After a motor or an encoder battery is changed, each axis of a robot has to be set to zero again by eye. That takes a reference on both sides of the joint, and the two are brought in line.

- Seats: small flats on painted castings and on a steel flange, 100 to 350 mm from the joint's axis, at least 18 x 28 mm. Two M3 threads lie 8 mm to either side of the middle, on a line at least 8 mm from the edge that faces the other half.
- The reference runs square to the line of the screws, and must be readable right up to the edge that faces the other half.
- It should be read to about 0.1°.
- It must stay legible under oil, wiping and repainting.
- Ten are needed per robot, 3000 a year, all alike.

A line cut into the castings would fill with paint, so the mark is a plate of its own. Stainless 304 stays bright without a coating. It is laser cut from 2 mm sheet, engraved and tumbled.

The line is 0.2 mm wide and 0.3 mm deep. At 100 mm from the axis 0.2 mm is 0.11°, and further out it is finer, so the width suits the reading. It crosses the full 14 mm of the plate and so meets the edge on both sides. One piece then serves either half of a joint.

The plate is 26 mm long, with two 3.4 mm holes 16 mm apart. The M3 heads stay 5 mm clear of the line. The holes' play allows a small shift before the screws are tightened. The corners are rounded 1 mm, and the plate fits every seat with at least 1 mm to spare all round.

CAD program (CadQuery, mm):

```python
"""Zero mark."""

import cadquery as cq

CLEARANCE = {3: 3.4, 4: 4.5, 5: 5.5, 6: 6.6, 8: 9, 10: 11, 12: 13.5, 16: 17.5}

MARK_SIZE = (14, 26, 2)
MARK_SPOTS = [(0, 8), (0, -8)]

mark = (
    cq.Workplane("XY")
    .box(*MARK_SIZE, centered=(True, True, False))
    .edges("|Z")
    .fillet(1)
    .faces(">Z")
    .workplane(origin=(0, 0, 0))
    .pushPoints(MARK_SPOTS)
    .hole(CLEARANCE[3])
)

# the line that is read
mark = (
    mark.faces(">Z")
    .workplane(origin=(0, 0, 0))
    .rect(MARK_SIZE[0], 0.2)
    .cutBlind(-0.3)
)

result = mark
```
